- Supports the lower run of a cable chain behind a robot's crossing head, and anchors its fixed end.
- Datum: the beam's top face, z = 0; x from the machine's middle; y from the beam's rear edge, backward.
- The beam's top reaches from y = -110 to 0. It has M4 threads at x = -233, -63, 107 and 277, y = -32.
- The chain is 45 wide, from y = -22 to 23, and 28 high. Its lower run lies between x = -243 and 280.
- The chain's end link takes M3 screws from above at x = -234 and -217, y = 15.
- The head's rear box passes at z = 8, in front of y = -25.
- Load: chain and cables, about 10 N, rolling back and forth at up to 600 mm/s.
- In view from behind; hands reach it when threading cables.
- Quantity: 300 a year.

The chain overhangs the beam by 23 mm, so it needs a floor that reaches out behind, and an edge to keep it there.

I fold one strip of 1.5 mm DC01, 551 mm long and 66 mm wide, with an 11 mm lip along its rear. The lip stands 2.5 mm clear of the chain and stiffens the overhang. The tray runs 20 mm past the end of the chain's longest lower run.

Four M4 button screws lie in front of the chain. Their heads end 3.7 mm above the beam, so the head's box clears them by 4.3 mm.

The anchor screws fall behind the beam. Clinch nuts can therefore hang below the sheet, and the chain is fitted from above without a spanner. The strip is laser-cut and folded, its exposed edges are broken by 0.3 mm, and it is powder-coated.

The part in CadQuery (millimetres):

```python
"""Chain tray. x and z as in the brief; y is the machine's, with the beam's rear edge at y = 635."""

import cadquery as cq

CLEAR = {3: 3.4, 4: 4.5, 5: 5.5, 6: 6.6}  # ISO 273 medium
SHEET = 1.5
EDGE_BREAK = 0.3  # on the cut edges of large panels, where a hand meets them
CLINCH = {3: (4.2, 6.3, 1.5), 4: (5.4, 7.9, 2), 5: (6.4, 8.7, 2), 6: (8.7, 11, 4)}  # self-clinching nuts: hole, body, height


def grid(us, vs):
    return [(u, v) for u in us for v in vs]


def row(pitch, count, middle=0):
    return [middle + pitch * (k - (count - 1) / 2) for k in range(count)]


CHAIN_REAR = 658
CHAIN_END_X = -243
CHAIN_SCREWS = grid((CHAIN_END_X + 9, CHAIN_END_X + 26), (650,))
TRAY_SCREWS = grid(row(170, 4, 22), (603,))

t, ends, front, lip = SHEET, (CHAIN_END_X - 8, 300), 596, 11
rear = CHAIN_REAR + 4

# Folded sheet, bent at an inside radius of one thickness
tray = (
    cq.Workplane("YZ", origin=(ends[0], 0, 0))
    .moveTo(front, 0)
    .lineTo(rear - 2 * t, 0)
    .tangentArcPoint((rear, 2 * t), relative=False)
    .lineTo(rear, lip)
    .lineTo(rear - t, lip)
    .lineTo(rear - t, 2 * t)
    .tangentArcPoint((rear - 2 * t, t), relative=False)
    .lineTo(front, t)
    .close()
    .extrude(ends[1] - ends[0])
)

top = cq.Workplane("XY", origin=(0, 0, t))
tray = tray.copyWorkplane(top).pushPoints(TRAY_SCREWS).hole(CLEAR[4], t)
tray = tray.copyWorkplane(top).pushPoints(CHAIN_SCREWS).hole(CLINCH[3][0], t)

# The end edges run on round the bend; then the lip's top edges and the upper front edge
tray = tray.edges("|Y or (|X and >Z) or (|X and <Y and (not <Z))").chamfer(EDGE_BREAK)

result = tray
```
